Between a motor's flat pad and its connector box, this part keeps out dust and drips at up to 125 °C; 6,000 are needed a year. Depths count back from the box's front edge and widths from its centre line: the box's foot is 68 mm wide and 37.3 deep, and metal lands hold it 0.8 mm off the pad, one 12 mm wide from 1.9 to 3.7 back, and one in each rear corner, outside 29.3 and from 28 back. M3 screws pass at 4.8 back on the centre line and at 32.5 back, 29.3 to each side, while the wire opening in the pad runs from 9.2 to 33.2 back, 61 mm wide at the front and 52 at the rear, and the box's side walls above are 1.9 mm thick and its front wall 5.6. A tube in the box round the front screw, 8.8 mm across, comes down to the gasket too. The pad itself starts 1.7 back.

The lands fix the gap at 0.8 mm. A 1 mm sheet is then squeezed by a fifth, enough to seal without depending on screw torque. FKM stands the 125 °C.

It is one flat loop, cut on a steel-rule die. The sealing line runs inside all three screws, so a leak along a screw stays outside. The outer edge follows the foot at the sides and rear, and starts 1.9 mm back at the front. That way the rubber covers the full 1.9 mm of the side walls.

Cut-outs clear the lands by 0.2 mm, so no rubber is caught under the metal. The screw holes, 3.4 mm across, run into these cut-outs. The inner edge stands 0.5 mm into the wire opening, and 0.35 mm along its two slanting sides, which keeps the pad's edge covered if the gasket shifts slightly.

The part in CadQuery (millimetres):

```python
"""Box gasket."""

import math
import cadquery as cq

M3_CLEAR = 3.4
FLANGE_T = 10.2
HOUSING_L = 127
HOUSING_END = -FLANGE_T - HOUSING_L
WELL_W, WELL_FRONT, WELL_BACK, WELL_BACK_W, WELL_WAIST = 61, -7.5, -31.5, 52, -21  # wire well through the pad
BOX_FRONT = -135.5
BOX_W = 68
FOOT_L = 37.3
BOX_SCREWS = [(-4.8, 0), (-32.5, 29.3), (-32.5, -29.3)]
GASKET_T = 1
GASKET_PLAY = 0.2
LAND_FRONT, LAND_W, LAND_REAR = -1.9, 12, -28  # a land beside each screw seats the box on the pad
LAND_BACK = -3.7  # the front land ends here, so that the front wall seals on the gasket behind it
LANDS = [((LAND_BACK, LAND_FRONT), (-LAND_W / 2, LAND_W / 2)), *[((-FOOT_L, LAND_REAR), sorted((y, math.copysign(BOX_W / 2, y)))) for _, y in BOX_SCREWS[1:]]]  # from and to, in x and in y


def well(margin=0):
    """The wire well as seen from above: x across, y along the shaft. It narrows between the screws at the back."""
    half, narrow = WELL_W / 2 - margin, WELL_BACK_W / 2 - margin
    right = [(narrow, WELL_BACK + margin), (narrow, WELL_WAIST - half + narrow), (half, WELL_WAIST), (half, WELL_FRONT - margin)]
    plane = cq.Plane(origin=(HOUSING_END - BOX_FRONT, 0, 0), xDir=(0, -1, 0), normal=(0, 0, 1))
    return (
        cq.Workplane(plane)
        .polyline(right + [(-x, y) for x, y in right[::-1]])
        .close()
        .extrude(GASKET_T)
        .edges("|Z")
        .fillet(2)
    )


# runs inside all three screws
gasket = cq.Workplane("XY", origin=(-FOOT_L, -BOX_W / 2, 0)).box(FOOT_L + LAND_FRONT, BOX_W, GASKET_T, centered=False)
for (x0, x1), (y0, y1) in LANDS:
    gasket = gasket.cut(
        cq.Workplane("XY", origin=((x0 + x1) / 2, (y0 + y1) / 2, 0))
        .rect(x1 - x0 + 2 * GASKET_PLAY, y1 - y0 + 2 * GASKET_PLAY)
        .extrude(GASKET_T)
    )
screws = cq.Workplane("XY").pushPoints(BOX_SCREWS).circle(M3_CLEAR / 2).extrude(GASKET_T)
gasket = gasket.cut(screws).edges("|Z").fillet(0.5).cut(well(0.5))

result = gasket
```
